In a mobile robot, this part closes a split clamp over the fixed axle of a hub motor wheel, and 60 are needed a year. Measured from the axle's axis, the axle's upper flat lies 6 mm up and is 9 mm wide; the clamp body below is 30 mm long along the axle and 60 mm across it, its top lies 5.5 mm up, and it has two M6 threads, 17 mm deep, 18 mm to either side of the axis. The wheel's middle is 46 mm outward from the clamp's middle and carries up to 370 N, while the motor's peak reaction of 12 Nm tries to turn the axle in its seat.

The cap must keep the axle from lifting and turning. The wheel load levers the axle upward with about 1.0 kN, and 12 Nm across a 9 mm flat adds 1.3 kN. Two M6 screws tightened to 5 kN each hold it with plenty left.

That preload, not the wheel, sizes the cap. The clamp top lies 0.5 mm below the flat, so the cap bears on the axle alone and bends between the screws. Each screw pulls 13.5 mm outside the flat's edge: 5,000 × 13.5 = 67,500 Nmm. A section of 30 × 10 mm has a modulus of 500 mm³, which gives 135 MPa, against about 240 MPa yield for 6061-T6. At 7 mm thickness it would be 276 MPa, and the cap would stay bent.

It is therefore a 60 mm length of 30 × 10 flat bar, sawn and drilled with two 6.6 mm holes. The flat bar face serves as the seat, so nothing needs milling.

CAD program (CadQuery, mm):

```python
"""Axle cap. Its seat lies on z = 0, which is the axle's upper flat, 6 mm above the axle's axis; the axle runs along x."""

import cadquery as cq

CLAMP_W = 30
CLAMP_L = 60
CLAMP_CAP_T = 10
CLAMP_BOLTS = [(0, -18), (0, 18)]
CLEAR = {3: 3.4, 4: 4.5, 5: 5.5, 6: 6.6, 8: 9}

cap = (
    cq.Workplane("XY")
    .rect(CLAMP_W, CLAMP_L)
    .extrude(CLAMP_CAP_T)
    .faces(">Z")
    .workplane(origin=(0, 0, 0))
    .pushPoints(CLAMP_BOLTS)
    .hole(CLEAR[6])
)

result = cap
```
